Two soft wipers on the brush roller of a robot vacuum flick dirt from hard floors into the suction mouth. Design one; both are the same. Sizes in mm, from the roller's axis and the middle of its length.

1. The core is Ø22 and 164 long. Each wiper stands in a V-shaped groove, about 2 wide, whose floor has a radius of 9.2. The V's point lies 5 ahead of the axis plane, and its ends, 80 from the middle, lie 5 behind.
2. The floor is 21.5 below the axis. The roller's weight lets it sink up to 1.2 further.
3. The chamber round the roller has a radius of 22.1. Beyond 69 from the middle a fixed floor passes 13.5 under the axis.
4. The roller turns at about 1,300 rpm, over grit and damp spots.
5. 120,000 a year.

A wiper that meets the floor along its whole length at once would slap at every turn. Following the groove's V, this one spreads the contact over about 22° of rotation: asin(5 / 21.4) + asin(3.2 / 21.4), from the V's point to the end of the full height.

The section is a plain strip 1.8 mm thick, bonded into the groove. Its tip has a radius of 21.4 mm, just short of the floor at rest height. As the roller sinks, the tip overlaps the floor by up to 1.1 mm. The blade stands 10.4 mm out of the core, so its tip bends about 4 mm sideways, √(5 × 1.1 × 10.4 / 3), and wipes. It also clears the chamber by 0.7 mm.

Full height runs to 66 mm each side of the middle. From there it slopes down, and beyond 69 mm the radius is 12.8 mm, which passes 0.7 mm above the fixed floor.

EPDM stands damp and repeated bending. The blade is pressed on edge from a charge of rubber and stripped from its mould.

The model, in CadQuery:

```python
"""Roller blade. A soft chevron that wipes the floor; its ends are lower, where they pass over the fixed floor."""

import cadquery as cq

ROLLER_D = 43
MOUTH = (-81, 86)
TUNNEL = (-81.3, 88.4)
BOX_X = MOUTH[0] - 2.2
SPIGOT_L = 4.2

CORE_D, CORE_X0, CORE_X1 = 22, BOX_X + SPIGOT_L + 1.3, TUNNEL[1] - 2
GROOVE_R = CORE_D / 2 - 1.8
BRISTLE_HALF = 69


def chevron(half, rise, width):
    return [(x, y + j * width / 2) for j in (-1, 1) for x, y in ((j * half, -rise), (0, rise), (-j * half, -rise))]


half, tip, low = (CORE_X1 - CORE_X0) / 2, ROLLER_D / 2 - 0.1, 12.8

# The room between the core's groove and the blade's tip, revolved about the roller's axis
sweep = (
    cq.Workplane("XY")
    .polyline([
        (-half, GROOVE_R),
        (-half, low),
        (-BRISTLE_HALF, low),
        (3 - BRISTLE_HALF, tip),
        (BRISTLE_HALF - 3, tip),
        (BRISTLE_HALF, low),
        (half, low),
        (half, GROOVE_R),
    ])
    .close()
    .revolve(360, (0, 0, 0), (1, 0, 0))
)

# The blade stands on the core's -z side.
blade = (
    cq.Workplane("XY", origin=(0, 0, -24))
    .polyline(chevron(half - 2, 5, 1.8))
    .close()
    .extrude(18)
    .intersect(sweep)
)

result = blade
```
